- Internal gear that turns a robot's hinge drum, driven by a steel pinion.
- Pinion: module 1, 15 teeth, profile shift +0.3, 17.6 mm over the teeth, 3.6 mm wide, axis 24.5 mm from the hinge axis.
- One drum turn must take 4.2 to 4.3 pinion turns.
- Drum: 74 mm bore with a flat rib to bolt against; 1.6 mm pilot holes at 0, 180 and 270° and two 2 mm pins at 28.1° to each side of 90°, all at radius 35 mm.
- Axial room from the rib: 6.25 mm. On the ring's free face it must also take the three screws' heads, 1.66 mm high, and a 1.5 mm stop plate that the pins hold.
- Drum torque: 1.4 N m held, 2.2 N m for short peaks; 6 rpm.
- Greased, indoors, and it should run quietly.
- 50 a year.

With the pinion's 15 teeth and a 24.5 mm centre distance, module 1 asks for 15 + 49 = 64 teeth, a ratio of 4.27.

A hob can't reach inside a ring, and a shaping tool for 50 gears is dear. I turn the blank from acetal and mill the gaps one by one. Each root is a full round of 0.53 mm radius, so a 1 mm cutter gets in. Acetal also runs quietly on steel.

At 2.2 N m the teeth carry 2.2 / 0.032 = 69 N. If one tooth takes it all at its tip, its weakest section sees about 48 MPa, and 31 MPa at 1.4 N m. That is acceptable for short peaks in acetal, but not generous.

The ring is 4.5 mm wide and covers the whole pinion. The stop plate lies between the screws, not over them, so the most that stands on the rib is ring and head: 4.5 + 1.66 = 6.16 mm, which leaves only 0.09 mm of the room. Screw and pin holes all lie behind a tooth, where the rim is thickest. I allow 0.15 mm of backlash. A chamfer on the outer edge clears the corner at the drum's rib.

The part in CadQuery (millimetres):

```python
"""Ring gear. Its chamfered face, at z = 4.5, lies on the drum's rib."""

import math
import cadquery as cq

LEAD_IN = 0.3  # chamfer on the outer edge, at the drum's rib
RING_M = 1
RING_TEETH = 64
PINION_SHIFT = 0.3
RING_BACKLASH = 0.15
RING_TIP_R, RING_ROOT_R, RING_FILLET = 31.45, 33.05, 0.53  # the root is a full round about RING_ROOT_R
RING_W, RING_SCREW_R, RING_SCREW_ANGLES = 4.5, 35, (0, 180, 270)  # each behind a tooth
RING_PIN_ANGLES = [90 + side * 5 * 360 / RING_TEETH for side in (-1, 1)]
DOWEL_D = 2
DRUM_BORE = 74


def polar(radius, degrees):
    return radius * math.cos(math.radians(degrees)), radius * math.sin(math.radians(degrees))


def flank(module, teeth, shift, thinner, radius):
    """Half the angle, in degrees, that a 20 degree involute tooth spans at a radius."""
    pressure, pitch_r = math.radians(20), module * teeth / 2
    local = math.acos(min(1, pitch_r * math.cos(pressure) / radius))
    thickness = module * (math.pi / 2 + 2 * shift * math.tan(pressure)) - thinner
    return math.degrees(thickness / (2 * pitch_r) + math.tan(pressure) - pressure - math.tan(local) + local)


def ring_gap():
    """One side of the ring gear's gap on +x: tip, middle and end of the flank, and the bottom of the round root."""
    half = lambda r: flank(RING_M, RING_TEETH, PINION_SHIFT, -RING_BACKLASH, r)
    end = polar(RING_FILLET, 90 - 26)
    radii = (RING_TIP_R, (RING_TIP_R + RING_ROOT_R) / 2)
    return [*(polar(r, half(r)) for r in radii), (RING_ROOT_R + end[0], end[1]), (RING_ROOT_R + RING_FILLET, 0)]


tip, middle, end, bottom = ring_gap()
flip = lambda p: (p[0], -p[1])
gap = (
    cq.Workplane("XY")
    .moveTo(*tip)
    .threePointArc(middle, end)
    .threePointArc(bottom, flip(end))
    .threePointArc(flip(middle), flip(tip))
    .lineTo(RING_TIP_R - 1, 0)
    .close()
    .extrude(RING_W)
)
ring = (
    cq.Workplane("XY")
    .circle((DRUM_BORE - 0.05) / 2)
    .circle(RING_TIP_R)
    .extrude(RING_W)
    .faces(">Z")
    .edges(cq.selectors.RadiusNthSelector(-1))
    .chamfer(LEAD_IN)
)
for angles, d in ((RING_SCREW_ANGLES, 2.1), (RING_PIN_ANGLES, DOWEL_D)):
    ring = ring.pushPoints([polar(RING_SCREW_R, a) for a in angles]).circle(d / 2).cutBlind(RING_W)
ring = ring.polarArray(0, 180 / RING_TEETH, 360, RING_TEETH).eachpoint(
    lambda loc: gap.val().moved(loc), combine="cut"
)

result = ring
```
